The beam of a gantry stands on a machined seat in each pedestal, and the seat needs support from the sole plate below. Two supports per pedestal, 600 a year.

Datum: the sole's top face, and the inner face of the pedestal's folded skirt at its foot. The skirt rises straight for 28.5 mm, leans inwards to 28 mm at a height of 128.5, then rises straight again. The seat's underside is at 142; it reaches from 50 to 121 mm from the datum face, and 110 mm to each side of the pedestal's middle. Oil lines pass 8 mm beyond its outer edge. Beam bolts enter the seat 62 mm either side of the middle, and the guide blocks' screws begin at 127 mm.

Each support carries about 500 N downwards and, when the carriage runs into its end buffer, up to 8,000 N across the machine at seat height, should one of the pair take it all. Stiffness matters more than strength, and everything is welded together.

Sideways force from the carriage is the main load, so the support is an upright plate lying in the direction of that force. Full height and full width make it stiffest: 142 mm high, about 121 wide at the foot and 93 at the top, following the skirt with 0.3 mm of gap for fit-up. Its outer edge is flush with the seat's, which leaves the oil lines their 8 mm.

At 8,000 N the moment at the foot is 1,140 N m. A 5 mm plate there has 5 × 121² / 6 = 12,200 mm³, so the stress is about 93 MPa.

Laser-cut S235 gives the six-sided outline in one step, without a fold. The plate stands 98 mm from the pedestal's middle, between the beam bolts and the block screws, and leaves nearly 10 mm of seat outside it for the weld. Powder coating follows on the finished pedestal.

The model, in build123d:

```python
"""Gusset.

x counts from the middle of the machine and z from the floor: the skirt's inner face at its foot is at x = 840, the sole's top at z = 786.
The plate is drawn about y = 0; in the pedestal it stands 98 to either side of the middle.
"""

from dataclasses import dataclass
from build123d import *

BED_TOP = 710


@dataclass(frozen=True)
class Guide:
    """A profile rail and its ball block, to ISO 12090."""
    rail: tuple  # width, height, waist
    hole: tuple  # hole, counterbore, its depth
    height: float  # from the rail's seat to the block's top
    gap: float
    block: tuple  # width, length, length of the steel
    screws: tuple  # pitch along, pitch across, thread, depth
    oil: float  # from the block's middle to the oil port in the top of an end cap


GUIDE_25 = Guide((23, 22, 16.6), (7, 11, 9), 40, 5.5, (48, 84, 58), (35, 35, 6, 8), 35.5)
RAIL_BAR = ((-16, 24), 20)
Y_RAIL_Z = BED_TOP + RAIL_BAR[1]
PLATE, WALL = 16, 5  # machined plates; walls of the pedestals
PEDESTAL_XS = (836, 864, 1114)
PEDESTAL_TOP = 937
PEDESTAL_KNEES, SKIRT_T = (815, 915), 4
SOLE_Z = Y_RAIL_Z + GUIDE_25.height
SOLE_TOP = SOLE_Z + PLATE
SEAT_XS = (890, 961)
BEAM_ZS = (944, 1070)


def across(y):
    """The x-z plane at y; it looks to the front."""
    return Plane.XZ.offset(-y)


def prism(plane, depth, corners, radius=0, mode=Mode.ADD):
    with BuildSketch(plane) as outline:
        Polygon(*corners, align=None)
        if radius:
            fillet(outline.vertices(), radius)
    extrude(outline.sketch, depth, dir=plane.z_dir, mode=mode)


def beside(path, distance):
    """The path shifted to its right."""
    ways = [(Vector(b) - Vector(a)).normalized() for a, b in zip(path, path[1:])]
    normals = [Vector(way.Y, -way.X) for way in ways]
    shifts = [(a + b) * (distance / (1 + a.dot(b))) for a, b in zip(normals[:1] + normals, normals + normals[-1:])]
    return [(u + shift.X, v + shift.Y) for (u, v), shift in zip(path, shifts)]


def skirt_line(bottom):
    foot, waist, _ = PEDESTAL_XS
    return [(foot, bottom), (foot, PEDESTAL_KNEES[0]), (waist, PEDESTAL_KNEES[1]), (waist, PEDESTAL_TOP)]


inside = beside(skirt_line(SOLE_TOP), SKIRT_T + 0.3)
with BuildPart() as part:
    prism(across(WALL / 2), WALL, [*inside[:3], (inside[2][0], BEAM_ZS[0] - PLATE), (SEAT_XS[1], BEAM_ZS[0] - PLATE), (SEAT_XS[1], SOLE_TOP)])

result = part.part
```
